A pneumatic wrist turns a tool about a horizontal pivot, and this plate forms its left wall and hangs from a flange above. Datum: the pivot's axis, on the wrist's middle plane; left is as seen from the front.

- Pivot bearing: 28 mm across, 8 mm wide, already pressed on the shaft; its inner face is 26 mm to the left. The wall is pushed on over it.
- Cylinder: 62 mm square, centred 15 mm forward, from 84 to 172 mm up. A rib on its left side, 20 mm wide, stands 9 mm proud and has the air ports. The cylinder must not touch the wall.
- Flange: its tongue reaches 31.3 mm to the left, from 172 to 185 mm up. Its side has two M5 threads, 1 and 29 mm forward, 178.5 mm up.
- Rack guide and back plate: both end 27 mm to the left, and must be located exactly, 12 mm forward and 40 mm up, and 13 mm behind and 69 mm up. Each has two M4 threads in its end, 42 and 58 mm up: the guide's are 36 mm forward, the back plate's 13 mm behind.
- Sensor box outside: two M4 screws 24 mm forward, 16 and 72 mm up.

The wall carries 0.7 kN.

The wall goes from a bearing below to a flange above, past a cylinder that is wider than the parts beneath it. I mill it from 6061-T6 plate, 60 by 204 mm and 9 mm thick. From just below the cylinder upward its inner face is cut back by 4.3 mm. That leaves 4.7 mm of metal and 0.3 mm of air beside the cylinder. A window 22 mm wide lets the rib and its ports through.

The weakest section is beside that window: (60 − 22) × 4.7 = 179 mm². At 0.7 kN the pull gives 4 N/mm², and the bearing's centre, 3.7 mm further in, adds about 18 N/mm² in bending.

The bearing's seat is 28.01 mm, a sliding fit, so that pushing the wall on sends no force through the balls. A shallow relief in its floor keeps the inner ring free.

Two 4 mm dowel holes locate the guide and back plate. They are cut in the same set-up as the seat, because the gear mesh depends on that distance. The screws in guide, back and flange are countersunk, and two M4 threads take the sensor box.

CAD program (CadQuery, mm):

```python
"""Left cheek, the wrist's left wall. The pivot's axis is at y = -256, z = 184, and the wrist's middle plane is x = 0; left is -x, forward is -y, up is z."""

import cadquery as cq

CLEAR = {4: 4.5, 5: 5.5}
SMALL_PIN = (4, 12)
PIVOT_BEARING = (12, 17.1, 28, 8)  # 6001: bore, inner ring, outside, width
PIVOT_SEAT = PIVOT_BEARING[2] + 0.01
ARM_Y = (-300, -242)
ARM_MID = sum(ARM_Y) / 2
FLANGE_Z = (369, 395)
TONGUE_Z = 356
WRIST_HALF, WRIST_FACE, WRIST_Y, WRIST_BOTTOM = 27, 36, (-298, -238), 165
PIVOT_Y = -256
PIVOT_Z = 184
PIVOT_HALF = 26
CYLINDER_Z = (268, TONGUE_Z)
CYLINDER_SIDE = 62
CYLINDER_RIB = (9, 20)
TONGUE_HALF, RELIEF_Z = CYLINDER_SIDE / 2 + 0.3, CYLINDER_Z[0] - 1  # the cheeks stand clear of the cylinder
BACK_Y = (-248, WRIST_Y[1])
SENSOR_BOX = (-54, -WRIST_FACE), (-291, -269), (193, 263)  # the tool's two part-present switches plug in here
WRIST_PINS = [(-268, 224), (-243, 253)]  # a dowel each for guide and back


def mid(span):
    return sum(span) / 2


def countersinks(body, points, d):
    """Clearance holes with a seat for ISO 10642 heads."""
    return body.copyWorkplane(outside).pushPoints([(-y, z) for y, z in points]).cskHole(CLEAR[d], 2 * (1.12 * d + 0.1), 90)


TONGUE_SCREWS = [(ARM_MID + k, mid((TONGUE_Z, FLANGE_Z[0]))) for k in (-14, 14)]
GUIDE_SCREWS = [(y, z) for y in (-292, mid(BACK_Y)) for z in (226, 242)]
SENSOR_BOX_SCREWS = [(mid(SENSOR_BOX[1]), z) for z in (SENSOR_BOX[2][0] + 7, SENSOR_BOX[2][1] - 7)]

(y0, y1), thick, floor = WRIST_Y, WRIST_FACE - WRIST_HALF, PIVOT_HALF + PIVOT_BEARING[3]
inside = cq.Workplane("YZ", origin=(-WRIST_HALF, 0, 0))
outside = cq.Workplane(cq.Plane(origin=(-WRIST_FACE, 0, 0), xDir=(0, -1, 0), normal=(-1, 0, 0)))  # sketch in -y, z

cheek = (
    inside.polyline([(y0, WRIST_BOTTOM), (y1, WRIST_BOTTOM), (y1, FLANGE_Z[0]), (y0, FLANGE_Z[0])])
    .close()
    .extrude(-thick)
    .edges("|X and <Y and <Z")
    .fillet(6)
    .edges("|X and >Y and <Z")
    .fillet(2)
)

# Relief for the cylinder
relief = (RELIEF_Z, FLANGE_Z[0] + 8)
cheek = (
    cheek.copyWorkplane(inside)
    .pushPoints([(mid(WRIST_Y), mid(relief))])
    .rect(y1 - y0 + 16, relief[1] - relief[0])
    .cutBlind(-(TONGUE_HALF - WRIST_HALF))
)

# The bearing's seat; in its floor the inner ring runs clear
cheek = (
    cheek.copyWorkplane(inside)
    .pushPoints([(PIVOT_Y, PIVOT_Z)])
    .circle(PIVOT_SEAT / 2)
    .cutBlind(-(floor - WRIST_HALF))
    .copyWorkplane(inside)
    .pushPoints([(PIVOT_Y, PIVOT_Z)])
    .circle(11)
    .cutBlind(-(floor - WRIST_HALF + 0.5))
)

# Reamed blind holes for dowels that stand half in each piece
cheek = (
    cheek.copyWorkplane(inside)
    .pushPoints(WRIST_PINS)
    .circle(SMALL_PIN[0] / 2)
    .cutBlind(-(SMALL_PIN[1] / 2 + SMALL_PIN[0] / 4 + 0.5))
)

# For the rib that has the cylinder's ports
rib_window = (
    cq.Workplane("XY")
    .box(thick + 2, CYLINDER_RIB[1] + 2, CYLINDER_Z[1] - CYLINDER_Z[0] + 2)
    .edges("|X")
    .fillet(3)
    .translate((-mid((WRIST_HALF, WRIST_FACE)), ARM_MID, mid(CYLINDER_Z)))
)
cheek = cheek.cut(rib_window)

# Tapped holes for the sensor box
cheek = cheek.copyWorkplane(outside).pushPoints([(-y, z) for y, z in SENSOR_BOX_SCREWS]).hole(4)

cheek = countersinks(cheek, TONGUE_SCREWS, 5)
cheek = countersinks(cheek, GUIDE_SCREWS, 4)

result = cheek
```
